The leads from a gantry's moving axes end at a connector on the side of a fixed beam. Please design its panel, 300 a year.

Measure from the beam's side face outward and from the table up. A nut bar in the beam, 10 mm up, has two M3 threads 20 mm apart along the beam. Screws are M3 × 8, and the thread starts 0.3 mm inside the face.

The connector has an M20 × 1 thread 16 mm long, with a hexagon flange and a nut, both 23 mm across flats. Its axis runs parallel to the beam: a conduit arrives at one end and the cabinet's plug goes on at the other.

A switch flag on the carriage travels past, close to the beam. With its screw heads it fills the space from 14.8 mm up and out to 9 mm. The panel may not touch it.

A connector that points along the beam needs a face square to the beam's side, so an angle does the job: 38.1 × 50.8 × 4.76 mm in 6061-T6, sawn to 27 mm. At 300 a year that needs no bending tool.

The long leg lies on the beam, with two 3.4 mm holes for the M3 screws. Through 4.76 mm, an M3 × 8 still gets 2.9 mm of thread.

The flag decides the rest. The panel sits 1 mm above the table, and I mill away everything higher than 13 mm on it, out to 9.5 mm from the beam. The flag then passes 0.8 mm above the leg and 0.5 mm from the face.

The 20.5 mm hole is 24 mm out, so the nut's corners, 13.3 mm from its centre, stay on the face and clear of the notch. At mid-height of the panel it leaves 3.25 mm of metal above and below, and the nut's corners clear the table.

CAD program (CadQuery, mm):

```python
"""Socket panel."""

import cadquery as cq

M3_CLEAR = 3.4
BEAM_H = 20
BAR_HOLES = (-10, 10)
PANEL_W, PANEL_LEG, PANEL_T = 38.1, 50.8, 4.76      # 1 1/2 x 2 x 3/16 inch angle
PANEL_LIFT, PANEL_BAR_AT = 1, 32
PANEL_H = 27
PANEL_NOTCH, PANEL_LEG_H = 9.5, 13                  # the home flag passes over its leg
LOOM_HOLE = 20.5
LOOM_AT = 24
PANEL_HOLES = [(PANEL_BAR_AT + y, BEAM_H / 2 - PANEL_LIFT) for y in BAR_HOLES]


def panel(height, socket_at, socket_hole):
    """A length of angle, about its outer corner; x = 0 bears on the beam's side, z = 0 is its underside, 1 mm above the table."""
    angle = (
        cq.Workplane("XY")
        .polyline([
            (0, 0), (PANEL_W, 0), (PANEL_W, PANEL_T),
            (PANEL_T, PANEL_T), (PANEL_T, PANEL_LEG), (0, PANEL_LEG),
        ])
        .close()
        .extrude(height)
    )
    socket = (
        cq.Workplane("XZ")
        .center(socket_at, height / 2)
        .circle(socket_hole / 2)
        .extrude(-PANEL_T)
    )
    screws = (
        cq.Workplane("YZ")
        .pushPoints(PANEL_HOLES)
        .circle(M3_CLEAR / 2)
        .extrude(PANEL_T)
    )
    return angle.cut(socket).cut(screws)


notch = (
    cq.Workplane("XY")
    .box(PANEL_NOTCH, PANEL_LEG, PANEL_H, centered=False)
    .translate((0, 0, PANEL_LEG_H))
)

result = panel(PANEL_H, LOOM_AT, LOOM_HOLE).cut(notch)     # M20 panel connector
```
